The forearm of a robot swings on this pin through 110 degrees, slowly, a few thousand times in its life. Measure everything from the arm's middle plane; both sides are alike.

- The forearm turns on two bronze bushes, bore 20, from 77.7 to 97.7.
- The lower arm holds the pin in two steel bosses, reamed to 20, from 98 to 146. Each has a 5.2 mm cross hole at 139, and both holes are parallel. The pin must not turn or wander in the bosses.

A jack and the payload together press the forearm on the pin with up to 5.5 kN, shared by the two bushes. The pin has to come out for service. It works outdoors. Annual need: 25.

Each bush passes on 2.75 kN, centred 10.3 mm from the boss that supports the pin. That bends the pin with 28 N m, and a solid 20 mm bar sees 36 MPa. C45 bright bar is ample, and one plain diameter is the simplest thing to make and to drive out again.

I grind it to 19.944. Zinc plating, 0.008 mm thick, keeps the rain off and brings it to 19.96, which gives the bushes 0.04 mm to run in and still slides through the reamed bosses.

The pin is 294 long, so it stands 1 mm proud of each boss, and 1 mm chamfers lead it through four bores in a row. Two 5.2 mm cross holes at ±139 take M5 bolts through the bosses. They stop it turning and sliding, and they lie outboard of the bent section, where they cost no strength.

CAD program (CadQuery, mm):

```python
"""Elbow pin."""

import cadquery as cq

RUN = 0.04  # comes off a shaft that runs in a bush
SIDES = (-1, 1)
PIVOT_D = 20
BOSS_OUT = 146
BOSS_BOLT = 139
BOSS_BOLT_D = 5.2


def make_elbow_pin():
    pin = (
        cq.Workplane("XY")
        .circle((PIVOT_D - RUN) / 2)
        .extrude(BOSS_OUT + 1, both=True)
        .faces("<Z or >Z")
        .edges()
        .chamfer(1)
    )
    bolt_holes = (
        cq.Workplane("XZ")
        .pushPoints([(0, s * BOSS_BOLT) for s in SIDES])
        .circle(BOSS_BOLT_D / 2)
        .extrude(PIVOT_D, both=True)
    )
    return pin.cut(bolt_holes)


result = make_elbow_pin()
```
